A belt draws the head along the bridge of our pipetting workstation. This bracket holds the belt's idler, stops the head and marks its home.

Datums: the bridge's side face, its top face and the idler's middle position. The side face is 29 mm high, with M4 threads 14 mm below the top, 13 mm to each side of the idler.

The idler turns on a pin with an M5 end. Its axis lies 14.75 mm above the bridge's top, and the belt's middle 13.5 mm inwards from the side face. For tensioning, the pin must shift 5 mm each way. If the motor stalls, the belt pulls with 0.42 N m / 6.37 mm = 66 N in each run, 132 N on the idler.

The head's stop face must halt 25 mm from the idler, against a rubber bumper 4 mm thick, whose groove fits a 4 mm edge. A sensor rides 9 mm ahead of that face and 3.5 mm outside the bridge. It looks up from 25.5 mm below the bridge's top and sees metal within 1 mm. 200 a year.

All three jobs can be done by the edges and holes of one flat plate. I laser-cut it from 4 mm 6061 aluminium, the thickness that the bumper's groove takes. It is 46 mm long and 51.75 mm high and is screwed to the bridge's side through two 4.5 mm holes.

A slot of 16 x 5.4 mm lets the M5 pin shift 5.5 mm each way to tension the belt.

The edge towards the head is 21 mm from the idler. With 4 mm of rubber on it, the head halts at 25 mm. The lower edge is 25 mm below the bridge's top, 0.5 mm above the sensor's face, so no separate flag is needed. The sensor's middle passes under it 5 mm before the head touches the bumper.

The belt pulls 15.5 mm beside the plate's middle and twists the part that stands above the bridge. At a stall this is 132 x 15.5 x 14.75 / (26,000 x 981) = 0.0012 rad, or 0.07 degrees, too little to make the belt climb its flanges.

The part in CadQuery (millimetres):

```python
"""Y idler bracket.

The bridge's side face lies at x = -20 and its top at z = 733;
the idler's middle position is at y = -260.
"""

import cadquery as cq

BEAM_W, BEAM_H = 40, 30
FRONT_ROW = -161
HEAD_Y = FRONT_ROW
Y_RANGE = (-29, 271)
SHOE_Z = 698
SHOE_T = 6
BRIDGE_Z = SHOE_Z + SHOE_T
BRIDGE_MID = BRIDGE_Z + BEAM_H / 2
BELT_BACK = 6.75
BRACKET_T = 4
Y_IDLER = -260
YOKE_V, YOKE_TOP = (-45, -15), 741
Y_BELT_Z = YOKE_TOP + BELT_BACK
Y_STOPS = [HEAD_Y + at + v for at, v in zip(Y_RANGE, YOKE_V)]
BUMPER = 4
CLEARANCE = {3: 3.4, 4: 4.5, 5: 5.5, 6: 6.6}

u, stop = -BEAM_W / 2, Y_STOPS[0] - BUMPER

bracket = (
    cq.Workplane("YZ", origin=(u - BRACKET_T, Y_IDLER - 25, 708))
    .rect(stop - (Y_IDLER - 25), Y_BELT_Z + 12 - 708, centered=False)
    .extrude(BRACKET_T)
    .edges("|X")
    .fillet(1)
)

# tensions the belt
slot = (
    cq.Workplane("YZ", origin=(u - BRACKET_T, Y_IDLER, Y_BELT_Z))
    .rect(16, 5.4)
    .extrude(BRACKET_T)
    .edges("|X")
    .fillet(2.5)
)

result = (
    bracket.cut(slot)
    .faces(">X")
    .workplane(origin=(u, Y_IDLER, BRIDGE_MID))
    .rarray(26, 1, 2, 1)
    .hole(CLEARANCE[4])
)
```
